Two obstacle cameras look out of the front corners of a drone, and this piece holds them and closes the nose above the main camera. In body axes (x forward, z up) frame and top shell end at x = 96, about 70 mm wide there. Each camera sits in a round bezel, 15.6 mm across with a 10.4 mm spigot, whose axis points 45° outward; its seat lies 2.5 mm behind the point (109, ±29.3, 63.5). Behind the joint, frame posts at (89, ±28.5) end at z = 60.3, and a liner's tabs lie above them at z = 61.5, each with a 1.7 mm screw passing through. The main camera needs the space below z = 58 free, 48 mm wide at x = 100 and 30 mm at x = 111. Loads are bumps and handling, outdoors in dry weather; 300,000 a year.

A thin cap with a visible surface suits injection-moulded PC-ABS, 1.2 mm thick. The cavity leaves forward, and the rest follows from that.

The camera holes point 45° to the pull. Bored square to their seats they would need a slide each. Seen from the front, though, a 10.4 mm spigot at 45° is only 7.4 mm wide, so each hole is an upright ellipse, 8.3 mm wide and 11 mm high, drawn straight forward. The bezel's rim covers what is left open.

Two ears reach back to the posts and fill the 1.2 mm between post and liner tab. One screw on each side then clamps liner, cap and frame together, and the cap needs none of its own. The ears' holes stand across the pull, so they are drilled in a jig, 1.9 mm wide for the 1.7 mm screws.

CAD program (CadQuery, mm):

```python
"""Nose cap."""

import math
import cadquery as cq

WALL, DRAFT, SEAM = 1.2, 0.6, 0.1
SHUT_OFF = 3.2
CLEAR = 1.9
HULL = {
    -66: [(16, 3), (25, 12), (30, 21), (31, 30), (29, 35), (26, 38), (26, 53), (29, 56), (28, 59), (24, 60.5), (18, 57.5), (0, 57.5)],
    -58: [(17, 1), (29, 12), (35, 20), (35.5, 30), (33.5, 35), (27, 38.5), (27, 53), (32.5, 57.5), (31.5, 67), (26, 70.5), (19, 65.3), (0, 65.5)],
    -48: [(17, 0), (27.5, 14), (33, 27), (38, 30), (36.5, 35), (28, 39), (28.3, 53), (34.5, 57.5), (34, 67), (26.5, 72.5), (19, 70), (0, 70.5)],
    -37: [(17.5, 0), (30, 20), (30.3, 29), (37, 30.5), (35, 35), (29, 39), (29.5, 53), (33, 57.5), (32.5, 66), (26, 73), (19, 71), (0, 71.7)],
    -26: [(18, 0), (30, 20), (30.3, 31), (33, 33), (32.5, 36), (30, 40), (30.3, 53), (31.7, 58.5), (31, 68), (25, 73.5), (18, 71.7), (0, 72.3)],
    -17: [(18, 0), (30, 20), (30.3, 32), (30.4, 34.5), (30.4, 37), (30.6, 42), (31.1, 53), (30.9, 61), (27.5, 66), (23.5, 70.5), (17, 72.3), (0, 73)],
    22: [(18, 0), (30.5, 20), (30.7, 26), (30.8, 32), (31, 40), (31.4, 48), (32, 54), (31.8, 59), (26.8, 66.3), (24, 71), (17, 74), (0, 75)],
    36: [(20, 0), (28.5, 11), (30, 22), (31.2, 32), (31.5, 42), (32.3, 49), (33.9, 54), (33.7, 59.5), (25.8, 66.3), (25.2, 74.8), (18, 74.5), (0, 75)],
    44: [(22, 0), (26.5, 3), (28, 22), (32.7, 32), (33, 44), (33.3, 50), (35, 55), (34.3, 66), (27.2, 68.3), (26.3, 75.8), (18, 74.3), (0, 74.7)],
    51: [(22, 1.3), (26.3, 4.3), (27.5, 20), (34.7, 30), (35.1, 45), (34, 51), (36, 55), (35.2, 68), (32.5, 73.5), (27, 76.3), (18, 73.7), (0, 74)],
    64: [(22, 4), (26.3, 7), (27.5, 19), (37.3, 28), (38, 47), (34, 51), (36.5, 55), (35.7, 67), (33, 73), (27, 76), (18, 72.7), (0, 73)],
    76: [(22, 7), (26, 10), (27, 19), (32, 28), (33.5, 45), (33, 50), (36.5, 55), (35.7, 66), (33, 72.5), (27, 75.5), (18, 71.7), (0, 72)],
    86: [(20, 8), (23, 11), (24, 20), (26, 32), (29, 45), (32, 50), (36, 55.5), (35.3, 66), (32.5, 71.5), (27, 74.7), (18, 70.7), (0, 71)],
    98: [(20, 8), (22, 11), (23, 20), (24, 34), (26, 47), (30, 52), (35.2, 56.5), (34.7, 66), (32, 70.5), (27, 73.5), (18, 69.3), (0, 69.6)],
    117: [(18, 8), (19, 11), (20, 20), (21, 36), (22, 50), (27, 55), (32, 59), (31.6, 66), (30, 68.5), (26, 71), (18, 66), (0, 66.3)],
}
HULL_ROUNDS = (5, 2, 4, 2.5, 4, 4, 5, 2, 2, 5, 7)
PROFILE = [(-47, -4), (41, -4), (44, -1), (69, 5, 8), (72.5, 20, 15), (73.2, 42.5), (78, 44), (96, 50), (112, 56, 2), (114, 63, 3), (108, 80), (-56, 80),
           (-63.5, 42, 30), (-63, 17, 15)]
EYE_Z, FRONT_EYE, EYE_TURN = 63.5, (109, 29.3), 45
BEZEL_H = 2.5
BEZEL_SPIGOT = 10.4
NOSE_X = 96
BAY_Y = 24.1
CEILING_Z = 61.5
LINER_SCREWS = [(76, 28.5), (89, 28.5)]
EYE = cq.Plane(origin=(*FRONT_EYE, EYE_Z), xDir=(0, 0, 1),
               normal=(math.sin(math.radians(EYE_TURN)), math.cos(math.radians(EYE_TURN)), 0))
TAPER, LEAN = (math.tan(math.radians(angle)) for angle in (DRAFT, SHUT_OFF))


def inset(points, by):
    """The counterclockwise polygon drawn in on all sides."""
    moved = []
    for a, c, b in zip([points[-1], *points], points, [*points[1:], points[0]]):
        m, n = (cq.Vector(p[1] - q[1], q[0] - p[0], 0).normalized() for p, q in ((a, c), (c, b)))
        step = (m + n) * (by / (1 + m.dot(n)))
        moved.append((c[0] + step.x, c[1] + step.y, *(max(r - by, 0.3) for r in c[2:])))
    return moved


def profile_wire(by, y):
    """The side profile drawn in and placed at y; a corner takes its own radius (x, z, r)."""
    points = inset(PROFILE, by)
    wire = cq.Wire.makePolygon([cq.Vector(p[0], y, p[1]) for p in points], close=True)
    for p in points:
        if len(p) > 2:
            at = cq.Vector(p[0], y, p[1])
            corner = min(wire.Vertices(), key=lambda v: (v.Center() - at).Length)
            wire = wire.fillet2D(p[2], [corner])
    return wire


def between(table, count):
    """The table's rows at even steps of x, on curves that pass through them and never overshoot."""
    xs, rows = list(table), [[v for p in row for v in p] for row in table.values()]
    rates = [[(v - u) / (x1 - x0) for u, v in zip(a, b)] for a, b, x0, x1 in zip(rows, rows[1:], xs, xs[1:])]
    slopes = [rates[0], *([2 * p * q / (p + q) if p * q > 0 else 0 for p, q in zip(a, b)] for a, b in zip(rates, rates[1:])), rates[-1]]
    for i in range(count):
        x = xs[0] + (xs[-1] - xs[0]) * i / (count - 1)
        k = min(sum(x >= s for s in xs) - 1, len(xs) - 2)
        h = xs[k + 1] - xs[k]
        t = (x - xs[k]) / h
        row = [(1 + 2 * t) * (1 - t) ** 2 * a + t * (1 - t) ** 2 * h * p + t * t * (3 - 2 * t) * b + t * t * (t - 1) * h * q
               for a, b, p, q in zip(rows[k], rows[k + 1], slopes[k], slopes[k + 1])]
        yield x, list(zip(row[::2], row[1::2]))


def curve(poles):
    """The quadratic spline that these poles pull on; it starts and ends on the outer two."""
    inner = list(zip(poles[1:-2], poles[2:-1]))
    points = [poles[0], *((a + b) * 0.5 for a, b in inner), poles[-1]]
    tangents = [(poles[1] - poles[0]) * 2, *(b - a for a, b in inner), (poles[-1] - poles[-2]) * 2]
    return cq.Edge.makeSpline(points, tangents=tangents, parameters=[float(i) for i in range(len(points))], scale=False)


def eased(points, rounds):
    """Poles for a polyline whose corners are blended over about these lengths."""
    poles = [points[0]]
    for a, c, b, r in zip(points, points[1:], points[2:], rounds):
        before, after = (c + (p - c) * (0.42 * math.tanh(r / 0.42 / (p - c).Length)) for p in (a, b))
        poles += [before, c, after]
    return [*poles, points[-1]]


def hull(wall=0.0):
    """The left half of the hull, or of its room inside a wall."""
    up, down = cq.Vector(0, 0, 1), cq.Vector(0, 0, -1)
    rows = [[cq.Vector(x, 0, row[0][1]), *(cq.Vector(x, y, z) for y, z in row)] for x, row in between(HULL, 62)]
    sections = []
    for before, row, after in zip([rows[0], *rows], rows, [*rows[1:], rows[-1]]):
        normals = [cq.Vector(0, a.z - b.z, b.y - a.y).normalized() for a, b in zip(row, row[1:])]
        points = []
        for p, p0, p1, m, n in zip(row, before, after, [up, *normals[:-1], down], [up, *normals[1:], down]):
            slope = max(abs((p1 - p0).dot(side)) for side in (m, n)) / (p1.x - p0.x)
            points.append(p + (m + n) * (wall * math.hypot(1, slope) / (1 + m.dot(n))))
        poles = eased(points, HULL_ROUNDS)
        poles = [*poles[:-1], points[-1] + cq.Vector(0, 6, 0), poles[-1]]
        sections.append(cq.Wire.assembleEdges([curve(poles), cq.Edge.makeLine(poles[-1], poles[0])]))
    return cq.Workplane(obj=cq.Solid.makeLoft(sections))


def skin(wall=0.0):
    profile = cq.Solid.makeLoft([profile_wire(wall + by, y) for y, by in ((-1, 0), (45, 0.8))], True)
    # What is cut off the upper corner to seat the lens bezel.
    corner = cq.Workplane(EYE).workplane(offset=-BEZEL_H - wall).rect(40, 40).extrude(20)
    return hull(wall).intersect(cq.Workplane(obj=profile)).cut(corner)


def nose_opening():
    """The front end of the gimbal's bay."""
    return (
        cq.Workplane("XY", origin=(0, 0, 40))
        .polyline([(80, -1), (111, -1), (111, 15), (100, BAY_Y), (80, BAY_Y + 20 * LEAN)])
        .close()
        .extrude(18)
    )


def screw_ear():
    x, y = LINER_SCREWS[1]
    plate = (
        cq.Workplane(cq.Plane(origin=(104, y, CEILING_Z - WALL / 2), xDir=(0, 1, 0), normal=(-1, 0, 0)))
        .rect(30, WALL + 2 * (104 - x) * TAPER - 0.04)
        .extrude(24, taper=DRAFT)
    )
    hole = cq.Workplane("XY", origin=(x, y, 55)).circle(CLEAR / 2).extrude(10)
    return (
        cq.Workplane("XY", origin=(0, 0, 55))
        .polyline([(x - 2.5, y - 2.2), (x - 2.5, y + 2.2), (NOSE_X + 0.5, y + 4.9), (NOSE_X + 0.5, y + 5.7), (NOSE_X + 4, y + 5.3), (NOSE_X + 7.3, y + 1.9),
                   (NOSE_X + 1, y + 1.7), (NOSE_X + 1, y - 2.35)])
        .close()
        .extrude(10)
        .intersect(plate)
        .cut(hole)
    )


def nose_cap_moulding():
    seat = EYE.toWorldCoords((0, 0, -BEZEL_H - WALL / 2))
    lean = math.sin(math.radians(EYE_TURN))
    nose = cq.Workplane("XY").box(130 - NOSE_X - SEAM, 51, 60, centered=False).translate((NOSE_X + SEAM, -1, 30))
    eye_hole = (
        cq.Workplane("YZ", origin=(seat.x, seat.y, EYE_Z))
        .ellipse((BEZEL_SPIGOT + WALL + SEAM) * lean / 2, BEZEL_SPIGOT / 2 + 0.3)
        .extrude(9, both=True)
    )
    half = (
        skin()
        .intersect(nose)
        .cut(skin(WALL))
        .cut(nose_opening())
        .cut(eye_hole)
        .union(screw_ear())
    )
    return half.union(half.mirror("XZ"), glue=True)


result = nose_cap_moulding()
```
